- Base of a 10 kg ball-collecting robot; carries every unit. 120 a year, outdoors in dry weather.
- Datum: x forward, y left, mirrored unless noted. Top face 25 mm above the court.
- Wheels 90 x 18 at x 13, y 125, axle 20 above the top face; each unit rises 2.7, moves 3 outward, then lifts out.
- A ramp 78 wide passes through from x 70 forward; pickup wheels dip through at x 126–144, out to y 88.
- Cover's half width: 148 at x -106, 146 at 0, 141 at 132; its front runs on to x 149, y 106.
- M4 screws: (0, 92.8), (26, 92.8), (-29, 73), (-15, 73), (-17, 51), (52, 51), (72, 51), (92, 127), (136, 116), (-64, 68).
- M3: (-88, 84); left only (69, 120), (69, 128), (-56, 123.5), (-56, 131.5).
- 8 mm pegs: (91, 115), (128, 131).
- Tabs along x: 4 x 2 at (-11, 109.8), (37, 109.8); 7 x 2 at (37.5, 40).
- Knock: 300 N rearward at y 204.5, about 24 above the top face, through the pegs.

Everything bolts to one level face, so a flat plate is enough. I laser-cut it from 3 mm 5052 aluminium and powder-coat it. Steel of 2 mm would weigh twice as much and be slightly less stiff.

The front is cut out in two steps: 79 mm wide from x 66 for the ramp, then 190 mm wide from x 104 for the pickup wheels. This leaves a prong on each side for the arm. The prong is 47 mm wide at its root, so the knock bends it in its own plane at 300 x 86 / 1,104 = 23 MPa at most. The inner corner there has an 8 mm radius. The knock also acts 25.5 mm above the plate's middle and bends the prong upward, at 300 x 25.5 / 70.5 = 109 MPa if the plate takes it alone. Together that is 132 MPa; 5052 in temper H32 yields at about 190 MPa, so the prong holds.

The wheel slots are 86 by 24 mm. At the top face the wheel is 81 mm long, and 4 mm is free on its outer side, which covers the 3 mm move. About 6 mm of plate remains outside the slot.

Peg holes and tab slots have 0.15 mm of play all round, so they locate the units. They are masked before coating, as 0.06 to 0.1 mm of powder on their walls would take up about half of it. The screw holes are looser, at 4.5 and 3.4 mm.

The part in CadQuery (millimetres):

```python
"""Chassis. Its underside is z = 0 here, which lies 22 above the court."""

import cadquery as cq

SIDES = (1, -1)  # left, right
CLEAR = {2.2: 2.4, 2.5: 2.7, 2.9: 3.2, 3: 3.4, 4: 4.5, 5: 5.5, 6: 6.6}  # clearance holes
TAB_PLAY = 0.15
DECK, CHASSIS_T = 25, 3  # height of its upper face, thickness
AXLE_X = 13
WHEEL_D = 90
WHEEL_W = 18
WHEEL_Y = 125
AXLE_Z = WHEEL_D / 2
WHEEL_SLOT, SLOT_Y = (86, 24), 126  # lets a drive unit slide out from under the chute's wall, and lift out
THROAT = ((66, 39.5), (104, 39.5), (104, 95))  # the cut-out for ramp and pickup wheels
BRACKET_T = 2
BRACKET_H = AXLE_Z - DECK
BRACKET_HOLES = (16, 13)
BRACKET_TABS = (22, 26)
HUB_GAP = 7.2
MOTOR_FACE_Y = WHEEL_Y - WHEEL_W / 2 - HUB_GAP
PICKUP_Y = 61
WALL_T, WALL_Y = 2, PICKUP_Y - BRACKET_H  # WALL_Y: its outer face
CHUTE_Y = WALL_Y - WALL_T
WALL_TAB = (34, 41)
WALL_SCREWS = (-17, 52, 72)
FOOT_HOLE_Y = 51
BATTERY_X = -64
STRAP_HOLE_Y = 68
PORT_SCREWS = (10, 18)
HOOD_Y = 106
POD_FRONT, POD_INNER_FRONT, POD_REAR = 132, 149, -106
POD_Y = {POD_FRONT: 141, 0: 146, POD_REAR: 148}  # half width at the chassis
POST_AT = (-88, 84)
BUTTON_X = 69
BUTTON_Y = 138
JACK_X = -56
JACK_Y = 141.5
ROOT_SCREWS = ((92, 127), (136, 116))
ROOT_PEGS, PEG_D = ((91, 115), (128, 131)), 8  # they locate the root and take a knock's moment
PIVOT_X = -22
HOOK_HOLES = (7, 73)


def mirrored(points):
    """The whole of an outline whose upper half is given."""
    return [*points, *[(p[0], -p[1], *p[2:]) for p in points[::-1] if p[1]]]


def prism(points, depth):
    """A plate through (u, v) or (u, v, corner radius)."""
    plate = cq.Workplane("XY").polyline([p[:2] for p in points]).close().extrude(depth)
    for u, v, r in (p for p in points if len(p) == 3):
        plate = plate.edges(cq.selectors.NearestToPointSelector((u, v, depth / 2))).fillet(r)
    return plate


BRACKET_FEET = [(AXLE_X + k * BRACKET_HOLES[1], MOTOR_FACE_Y - BRACKET_HOLES[0]) for k in SIDES]
HOOK_FEET = [(PIVOT_X + k * HOOK_HOLES[0], HOOK_HOLES[1]) for k in SIDES]
WALL_NUTS = [(x, FOOT_HOLE_Y) for x in WALL_SCREWS]
STRAP_NUT = (BATTERY_X, STRAP_HOLE_Y)
PORTS = ((BUTTON_X, BUTTON_Y), (JACK_X, JACK_Y))
PORT_FEET = [(x, y - back) for x, y in PORTS for back in PORT_SCREWS]

front = [(POD_INNER_FRONT - 1, THROAT[2][1], 3), (POD_INNER_FRONT - 1, HOOD_Y + 2), (POD_FRONT, POD_Y[POD_FRONT], 2)]
half = [(*THROAT[0], 3), (*THROAT[1], 3), (*THROAT[2], 8), *front, (0, POD_Y[0]), (POD_REAR, POD_Y[POD_REAR], 2)]

wheel_slots = (
    cq.Workplane("XY")
    .pushPoints([(AXLE_X, s * SLOT_Y) for s in SIDES])
    .rect(*WHEEL_SLOT)
    .extrude(CHASSIS_T)
    .edges("|Z")
    .fillet(4)
)

chassis = (
    prism(mirrored(half), CHASSIS_T)
    .cut(wheel_slots)
    .pushPoints([(x, s * y) for x, y in (*BRACKET_FEET, *HOOK_FEET, *WALL_NUTS, *ROOT_SCREWS, STRAP_NUT) for s in SIDES])
    .circle(CLEAR[4] / 2)
    .cutBlind(CHASSIS_T)
    .pushPoints([*PORT_FEET, *[(POST_AT[0], s * POST_AT[1]) for s in SIDES]])
    .circle(CLEAR[3] / 2)
    .cutBlind(CHASSIS_T)
    .pushPoints([(x, s * y) for x, y in ROOT_PEGS for s in SIDES])
    .circle(PEG_D / 2 + TAB_PLAY)
    .cutBlind(CHASSIS_T)
    .pushPoints([(AXLE_X + k * sum(BRACKET_TABS) / 2, s * (MOTOR_FACE_Y + BRACKET_T / 2)) for k in SIDES for s in SIDES])
    .rect(BRACKET_TABS[1] - BRACKET_TABS[0] + 2 * TAB_PLAY, BRACKET_T + 2 * TAB_PLAY)
    .cutBlind(CHASSIS_T)
    .pushPoints([(sum(WALL_TAB) / 2, s * (CHUTE_Y + WALL_T / 2)) for s in SIDES])
    .rect(WALL_TAB[1] - WALL_TAB[0] + 2 * TAB_PLAY, WALL_T + 2 * TAB_PLAY)
    .cutBlind(CHASSIS_T)
)

result = chassis
```
